Two thrust bearings of 47 mm outside diameter sit flush in the front of an aluminium block. We need the part that keeps them there when the ball screw pulls.

Take the screw's axis and the block's front face as datum. The bearing's rotating inner ring is 31 mm across, and its outer ring starts at 35 mm. The block has four M6 threads at ±26 mm across and ±22 mm up, and its face reaches 45 mm to each side and 33 mm above the axis. The screw's nut moves in front of it: the nut's screw heads come within 7.7 mm of the block's face.

In normal lifting the screw pushes away from this part. If the lift runs onto its lower stop, the pull is estimated at up to 32 kN. Dry, indoors. 400 a year.

Only 7.7 mm is free in front of the block, which decides the form: a flat plate with sunk screws. The plate is 12 mm thick, so the block has to stand 6 mm further back; the 13.7 mm then free leave 1.7 mm to the nut's screw heads. Raised M6 heads would hit them.

The plate is 70 × 62 mm, laser cut from S355 steel, drilled and countersunk. Its 40 mm hole clears the 31 mm inner ring and leaves 3.5 mm all round to bear on the outer ring.

At 32 kN each screw takes 8 kN, or 8,000 / 20.1 = 398 MPa in an M6 thread. That is acceptable for a rare crash with class 8.8 screws. The plate's bending between bearing and screws decides its thickness. On each side of the axis 16 kN acts about 11 mm inside the two screws, so the 22 mm of plate left above and below the hole has to carry 176,000 N mm. In a 6 mm plate, even with the whole section yielding, that would be 176,000 / (22 × 6² / 4) = 889 MPa, and S235 yields at 235 MPa.

So the plate is 12 mm thick and of S355, which yields at 355 MPa. The stress is then 176,000 / (22 × 12² / 4) = 222 MPa, and the plate holds. Its screws are M6 × 25, which reach 13 mm into the block; M6 × 16 would reach only 4 mm.

The block's designer is asked to stand the block, with its bearings, screw and drive, 6 mm further from the nut. The screw's thread has to grow by the same 6 mm, so that the nut keeps its distance from the thread's end at the top of the lift. Until the block has moved, the plate must not be fitted: the nut's screw heads would hit it. A pull test at the stop load still has to prove the plate before release.

The model, in CadQuery:

```python
"""Bearing cap."""

import cadquery as cq


def corners(x, y):
    return [(i * x, j * y) for j in SIDES for i in SIDES]


SIDES = (-1, 1)
CLEAR = {3: 3.4, 4: 4.5, 5: 5.5, 6: 6.6, 8: 9, 10: 11}  # clearance holes
SINK = 2.24  # ISO 10642 head, in diameters
THRUST_BORE = 40
CAP_HOLES = corners(26, 22)
CAP_T, CAP_SCREW = 12, 6  # the cap takes the screw's pull at the lower stop, where 6 thick would fold; its screws are sunk to clear those of the nut


cap = (
    cq.Workplane("XY")
    .box(70, 62, CAP_T, centered=(True, True, False))
    .edges("|Z")
    .fillet(8)
    .faces(">Z")
    .workplane(origin=(0, 0, CAP_T))
    .hole(THRUST_BORE)
    .pushPoints(CAP_HOLES)
    .cskHole(CLEAR[CAP_SCREW], CAP_SCREW * SINK, 90)
)

result = cap
```
